- Feeds and drains eight wells at once: eight short needles fill, eight long ones suck.
- Datum: lower front edge of the face that lies on a flat arm; x away from the arm, y rearward, z up.
- Needles point down, at 9 mm pitch from y 8 to 71. Long: 1.4 mm outside, x 9. Short: 0.9 mm outside, 0.6 mm bore, 12.9 mm long, x 6.5.
- Arm, all at z 11: M3 screws at y 12 and 67, 2.5 mm dowel at y 74, 2.5 mm eccentric nose at y 21 that levels the row by ±0.5 mm.
- Two M5 hose barbs on the side away from the arm.
- Two rest pins on the same side, 2.5 x 6 mm, at y 4 and 75, z 5: glued in 3 mm deep, they stand out 3 mm.
- 150 ml/min to the short needles, shared evenly; up to 1 bar. Suction of up to 0.7 bar on the long ones.
- Height up to 18 mm, under a window's edge.
- Saline, detergent, serum, dilute bleach; taken off for cleaning.
- 1,500 a year.

Sixteen needles have to be sealed in one block, so the material must take epoxy as well as bleach. PVC does both. The block is 13 x 16 x 82 mm, milled from bar.

Two 4.2 mm galleries run its whole length: suction above at z 11.5, filling below at z 4.5. The long needles pass the lower gallery with about 1 mm of PVC between. Both galleries are drilled last and from both ends, which clears the burrs of the cross holes and lets them be brushed out once the plugs are off.

A short needle takes 128 x 0.001 x 0.0129 x 3.1 x 10⁻⁷ / (π x 0.0006⁴) = 1.3 kPa. The gallery takes well under 0.1 kPa, so the wells fill evenly.

A 3 mm pad gives the M5 ports their depth. The filling port sits midway between two long needles, and its bore leaves about 1.7 mm of PVC to each.

The dowel fits a round hole and the eccentric nose a slot, so the block returns to its setting.

The part in CadQuery (millimetres):

```python
"""Manifold. Origin: the lower front edge of the face that lies on the arm."""

import cadquery as cq

PRESS, GLUE_GAP, LEAD_IN = 0.02, 0.1, 0.3
DOWEL_D = 2.5
DOWEL_SLIP = DOWEL_D + PRESS
PLATE_Y = -51.5
WELL_PITCH = 9
WELL_ROWS = 8
HEAD_W = 13
HEAD_H = 16
HEAD_FRONT, HEAD_L, HEAD_R = -91, 82, 1.5
PAD_Y, PAD_H = (-56, -38), 3
GALLERY_D = 4.2
FEED_D = 2.5
PORT_D = 5
PORT_L = 5.3
PORT_DEPTH = 6.6
SUCK_GALLERY, FILL_GALLERY = (9, 11.5), (5.2, 4.5)  # from the left face and the underside
SUCK_PORT_Y, FILL_PORT_Y = PLATE_Y, PLATE_Y + WELL_PITCH
SUCK_D = 1.4
FILL_D = 0.9
SUCK_HOLE, FILL_HOLE = SUCK_D + GLUE_GAP, FILL_D + GLUE_GAP  # the needles are set in epoxy, in a jig
NEEDLE_PAIR = 2.5
ROWS = [PLATE_Y + (k - (WELL_ROWS - 1) / 2) * WELL_PITCH for k in range(WELL_ROWS)]
HEAD_SCREW_Y, HEAD_SCREW_Z, HEAD_INSERT = (-79, -24), 11, (4, 5)
HEAD_PIN_Y = -17
HEAD_PIN_DEPTH = 4
LEVEL_PIN_Y = -70
LEVEL_THROW = 0.5
REST_PIN_Y = (-87, -16)
REST_PIN_Z = 5
REST_PIN_D = 2.5
REST_PIN_HOLE = 3.6


def head_y(y):
    return y - HEAD_FRONT


manifold = (
    cq.Workplane("YZ")
    .rect(HEAD_L, HEAD_H, centered=False)
    .extrude(HEAD_W)
    .edges("|X")
    .fillet(HEAD_R)
)

# the ports' pad, with a ramp at each end
face = HEAD_W + PAD_H
pad_front, pad_back = head_y(PAD_Y[0]), head_y(PAD_Y[1])
pad = (
    cq.Workplane("XY")
    .polyline([(HEAD_W, pad_front - PAD_H), (face, pad_front), (face, pad_back), (HEAD_W, pad_back + PAD_H)])
    .close()
    .extrude(HEAD_H)
)
manifold = manifold.union(pad)

# galleries, with a port at each end
galleries = [SUCK_GALLERY, FILL_GALLERY]
manifold = (
    manifold.copyWorkplane(cq.Workplane("XZ"))
    .pushPoints(galleries)
    .cboreHole(GALLERY_D, PORT_D, PORT_L)
    .copyWorkplane(cq.Workplane("XZ", origin=(0, HEAD_L, 0)))
    .pushPoints(galleries)
    .circle(PORT_D / 2)
    .cutBlind(PORT_L)
)

# ports on the pad
ports = [(head_y(SUCK_PORT_Y), SUCK_GALLERY[1]), (head_y(FILL_PORT_Y), FILL_GALLERY[1])]
pad_face = cq.Workplane("YZ", origin=(face, 0, 0))
manifold = (
    manifold.copyWorkplane(pad_face)
    .pushPoints(ports)
    .cboreHole(GALLERY_D, PORT_D, PORT_L, PORT_DEPTH)
    .copyWorkplane(pad_face)
    .pushPoints(ports[1:])
    .hole(FEED_D, face - FILL_GALLERY[0])
)

# needle seats in the underside
for x, d, depth in (
    (SUCK_GALLERY[0], SUCK_HOLE, SUCK_GALLERY[1]),
    (SUCK_GALLERY[0] - NEEDLE_PAIR, FILL_HOLE, FILL_GALLERY[1]),
):
    manifold = (
        manifold.copyWorkplane(cq.Workplane("YX"))
        .pushPoints([(head_y(y), x) for y in ROWS])
        .cskHole(d, d + 2 * LEAD_IN, 90, depth)
    )

# inserts, dowel hole and level slot in the face on the arm
insert_d, insert_depth = HEAD_INSERT
manifold = (
    manifold.copyWorkplane(cq.Workplane("YZ"))
    .pushPoints([(head_y(y), HEAD_SCREW_Z) for y in HEAD_SCREW_Y])
    .circle(insert_d / 2)
    .cutBlind(insert_depth)
    .copyWorkplane(cq.Workplane("ZY"))
    .pushPoints([(HEAD_SCREW_Z, head_y(HEAD_PIN_Y))])
    .cskHole(DOWEL_SLIP, DOWEL_SLIP + 2 * LEAD_IN, 90, HEAD_PIN_DEPTH)
    .copyWorkplane(cq.Workplane("YZ"))
    .pushPoints([(head_y(LEVEL_PIN_Y), HEAD_SCREW_Z)])
    .slot2D(4 * LEVEL_THROW + DOWEL_D + 2 * PRESS, DOWEL_D + 2 * PRESS)
    .cutBlind(HEAD_PIN_DEPTH)
)

# rest pins
rest_d = REST_PIN_D + GLUE_GAP
manifold = (
    manifold.copyWorkplane(cq.Workplane("YZ", origin=(HEAD_W, 0, 0)))
    .pushPoints([(head_y(y), REST_PIN_Z) for y in REST_PIN_Y])
    .cskHole(rest_d, rest_d + 2 * LEAD_IN, 90, REST_PIN_HOLE)
)

result = manifold
```
